- Holds a clock mainspring and passes its torque to a camshaft. It turns freely on the winding arbor at about 2 rpm.
- Datum: the face of a fixed plate, square to the arbor.
- Spring: 17 mm wide, 0.35 thick, 1300 long; 0.56 N m fully wound. Its outer end goes over a separate headed hook with a 2 mm shank.
- Arbor: 9 mm core from 2.25 to 19.75 mm, with a 6.96 mm journal on each side.
- Driven wheel: 40 teeth, module 0.5, from 1.2 to 3.2 mm, on a shaft 30 mm away. It must turn twice for each turn of the barrel.
- A separate lid, 1.2 mm thick and turned to fit, closes the far end and runs on the second journal.
- Room: a pillar stands 21.8 mm from the axis, and a screw head, 2.1 mm high on the plate's face, 21.2 mm from it; another wheel starts at 23 mm.
- 40 a year.

A 2:1 ratio at 30 mm centres fixes 80 teeth of module 0.5, 41 mm over the tips, which clears the pillar by 1.3 mm and the screw head by 0.7 mm. Making drum and wheel in one piece of free-cutting brass saves a joint in the torque path. Drum, lid seat and bearing are turned in one holding, so they run true together, and then the rim is hobbed.

The bore is 36 mm. The spring's 1300 × 0.35 = 455 mm² fills just under half of the 954 mm² round the core, which gives close to the most turns. Inside, 17.6 mm of length leaves the 17 mm strip free.

The teeth are 2.5 mm wide and overlap the driven wheel on both sides. They carry 560 / 20 = 28 N, about 65 MPa at the root over the 2 mm in mesh.

The drum is 38.6 mm across, just under the tooth roots. Its 1.3 mm wall holds the hook in a 2.05 mm hole at mid-length: 31 N there bears at 12 MPa.

The model, in CadQuery:

```python
"""Barrel. z = 0 is its toothed end, 1 mm from the plate's face, and z runs away from the plate. BARREL_Y is that end's place in the whole product; it cancels out here."""

import math
import cadquery as cq

EDGE = 0.2
PIN_HOLE = 2.05
MODULE = 0.5
BACKLASH = 0.1
BARREL_TEETH = 80
BARREL_Y, BARREL_D, BARREL_BORE, BARREL_ROOM, BARREL_WALL, BARREL_WHEEL_T, LID_D = 33.5, 38.6, 36, 17.6, 1.2, 2.5, 36.6
CORE_D = 9
JOURNAL_D = 7


def polar(r, angle):
    return r * math.cos(math.radians(angle)), r * math.sin(math.radians(angle))


HOOK_Y = BARREL_Y + BARREL_WALL + BARREL_ROOM / 2


def toothed(teeth, module=MODULE):
    """The outline of an involute wheel, with a tooth on +x."""
    pitch, pressure = module * teeth / 2, math.radians(20)
    base, root, tip = pitch * math.cos(pressure), pitch - 1.25 * module, pitch + module

    def involute(r):
        a = math.acos(min(base / r, 1))
        return math.tan(a) - a

    def half(r):
        return math.degrees(module * (math.pi / 2 - BACKLASH) / 2 / pitch + involute(pitch) - involute(r))

    low, foot = max(root + 0.35 * module, base), math.degrees(0.15 * module / root)
    middle = (low + tip) / 2
    outline = cq.Workplane("XY").moveTo(*polar(root, -half(low) - foot))
    for k in range(teeth):
        a = 360 * k / teeth
        outline = (
            outline.lineTo(*polar(low, a - half(low)))
            .threePointArc(polar(middle, a - half(middle)), polar(tip, a - half(tip)))
            .threePointArc(polar(tip, a), polar(tip, a + half(tip)))
            .threePointArc(polar(middle, a + half(middle)), polar(low, a + half(low)))
            .lineTo(*polar(root, a + half(low) + foot))
            .threePointArc(polar(root, a + 180 / teeth), polar(root, a + 360 / teeth - half(low) - foot))
        )
    return outline.close()


BARREL_L = BARREL_ROOM + 2 * BARREL_WALL

drum = cq.Workplane("XY").circle(BARREL_D / 2).extrude(BARREL_L).faces(">Z").edges().chamfer(EDGE)

# outer hook
hook_hole = (
    cq.Workplane("YZ", origin=(CORE_D, 0, HOOK_Y - BARREL_Y))
    .circle(PIN_HOLE / 2)
    .extrude(BARREL_D)
)

barrel = (
    toothed(BARREL_TEETH)
    .extrude(BARREL_WHEEL_T)
    .union(drum)
    .faces(">Z")
    .workplane(origin=(0, 0, BARREL_L))
    .cboreHole(BARREL_BORE, LID_D, BARREL_WALL, BARREL_ROOM + BARREL_WALL)
    .faces(">Z")
    .workplane(origin=(0, 0, BARREL_L))
    .hole(JOURNAL_D)
    .cut(hook_hole)
)

result = barrel
```
